The propeller hub of a toy quadcopter is cored out from above. A cap closes the recess and gives the hub a smooth, rounded end. 800,000 a year.

- Recess: 5.5 mm across, 2.8 mm deep. A groove 0.12 mm deep runs round its wall, deepest 1.1 mm above the floor.
- Hub: PP, 8.4 mm across. Its top face carries a moulding gate mark, so nothing may rest on it.
- Turns at up to 6,750 rpm and must stay on through vibration and knocks.
- Pushed in by hand, and can be prised out when the propeller is changed.
- Room: no wider than the hub, and at most 5 mm above it.

The cap needs to squeeze in, snap and come out again, which suits PP. Injection moulding makes it in one shot, and the soft ring can be stripped off the mould without a slide.

Its spigot is 5.6 mm across for the 5.5 mm recess, so it grips all round. A 0.12 mm ring on it snaps into the groove.

The spigot is 3.3 mm long and stands on the recess floor. That holds the cap's rim 0.5 mm above the hub, clear of the gate mark.

The dome is 7.4 mm across and 3.8 mm high, so it ends 4.3 mm above the hub. The inside is hollow, with a wall of about 0.9 mm at the spigot, which saves weight.

The part in CadQuery (millimetres):

```python
"""Hub cap. It stands on the floor of the hub's socket, its rim clear of the propeller's gate mark.

z = 0 is the underside of the rim, 3.3 mm above that floor and 0.5 mm above the hub's top face.
"""

import math

import cadquery as cq

CAP_D = 7.4
CAP_HEIGHT = 3.8
CAP_SPIGOT_D = 5.6
CAP_SPIGOT = 3.3
CAP_BEAD = 0.12
CAP_BEAD_Z = 1.1


def cap_bead(radius, floor):
    """The section of the ring on a cap's spigot, and of its groove in the hub."""
    return [(radius, floor + CAP_BEAD_Z - 0.5), (radius + CAP_BEAD, floor + CAP_BEAD_Z), (radius, floor + CAP_BEAD_Z + 0.3)]


radius, spigot, hollow = CAP_D / 2, CAP_SPIGOT_D / 2, CAP_SPIGOT_D / 2 - 0.9
dome = hollow - 0.05
c45 = math.sqrt(0.5)

result = (
    cq.Workplane("XZ")
    .moveTo(radius, CAP_HEIGHT - radius)
    .threePointArc((radius * c45, CAP_HEIGHT - radius + radius * c45), (0, CAP_HEIGHT))
    .lineTo(0, 0.9 + dome)
    .threePointArc((dome * c45, 0.9 + dome * c45), (dome, 0.9))
    .polyline(
        [
            (hollow, -CAP_SPIGOT),
            (spigot - 0.2, -CAP_SPIGOT),
            (spigot, 0.4 - CAP_SPIGOT),
            *cap_bead(spigot, -CAP_SPIGOT),
            (spigot, 0),
            (radius, 0),
        ],
        includeCurrent=True,
    )
    .close()
    .revolve(360, (0, 0), (0, 1))
)
```
